The motor of a robot vacuum's sweeping roller needs a pinion on its shaft, which is knurled, 2.3 mm across and 8 mm long. Measured from the motor's face, a boss takes up the first 2.0 mm, and the gearbox's lid lies at 9.6. It drives an acetal wheel with 32 teeth, module 0.6, shift -0.3, on an axis 13.2 mm away and between 2.1 and 4.8 mm from the same face. The shaft runs at about 7,300 rpm and gives 7 N mm in use, 17 when the roller jams. The box is greased and shut; 100,000 pinions a year.

With 32 teeth opposite, a 13.2 mm distance at module 0.6 leaves 12. So few teeth would have thin roots, so they are shifted outward by 0.3, which the wheel's own shift allows.

The pinion is moulded in nylon (PA6), an unlike partner for the acetal wheel. In a jam the tooth force is 17 / 3.6 = 4.7 N. Over 2.6 mm of shared face that is about 10 MPa, so metal is not needed.

It is 2.8 mm long and starts 0.2 mm clear of the motor's boss. The bore is 0.05 mm smaller than the shaft, and the knurl bites into it, so the joint needs no key or adhesive. About 1.9 mm of plastic remains between bore and tooth root to carry the press fit's tension. The bore opens in a short cone, which centres the pinion as it is pressed on.

The part in CadQuery (millimetres):

```python
"""Roller pinion. z = 0 is its end at the motor, 2.2 from the motor's face; z points away from the motor."""

import math
import cadquery as cq

TIGHT = 0.05
PINION = 12
COARSE = 0.6
SHIFT = 0.3
ROLLER_MOTOR = (27.7, 37.8, 10, 2, 2.3, 8, 16)


def polar(r, angle):
    return r * math.cos(math.radians(angle)), r * math.sin(math.radians(angle))


def teeth(module, count, shift):
    """Involute spur teeth, 20 degrees, each thinned for backlash. A tooth lies on the x axis."""
    pitch, pressure = module * count / 2, math.radians(20)
    base, root, tip = pitch * math.cos(pressure), pitch - module * (1.25 - shift), pitch + module * (1 + shift)

    def involute(a):
        return math.tan(a) - a

    def half(r):
        thickness = module * (math.pi / 2 + 2 * shift * math.tan(pressure) - 0.1)
        return math.degrees(thickness / (2 * pitch) + involute(pressure) - involute(math.acos(min(base / r, 1))))

    middle = (2 * base + tip) / 3
    profile = cq.Workplane("XY")
    for k in range(count):
        mid = k * 360 / count
        start = polar(root, mid - half(root))
        profile = profile.lineTo(*start) if k else profile.moveTo(*start)
        profile = (
            profile.lineTo(*polar(base, mid - half(base)))
            .threePointArc(polar(middle, mid - half(middle)), polar(tip, mid - half(tip)))
            .lineTo(*polar(tip, mid + half(tip)))
            .threePointArc(polar(middle, mid + half(middle)), polar(base, mid + half(base)))
            .lineTo(*polar(root, mid + half(root)))
        )
    return profile.close()


module = COARSE
high = 2.8
shaft = ROLLER_MOTOR[4]

bore = (
    cq.Workplane("XZ")
    .polyline([
        (0, -1),
        (shaft / 2 + 0.3, -1),
        (shaft / 2 + 0.3, 0),
        ((shaft - TIGHT) / 2, 0.3),
        ((shaft - TIGHT) / 2, high + 1),
        (0, high + 1),
    ])
    .close()
    .revolve(360, (0, 0, 0), (0, 1, 0))
)

result = teeth(module, PINION, SHIFT).extrude(high).cut(bore)
```
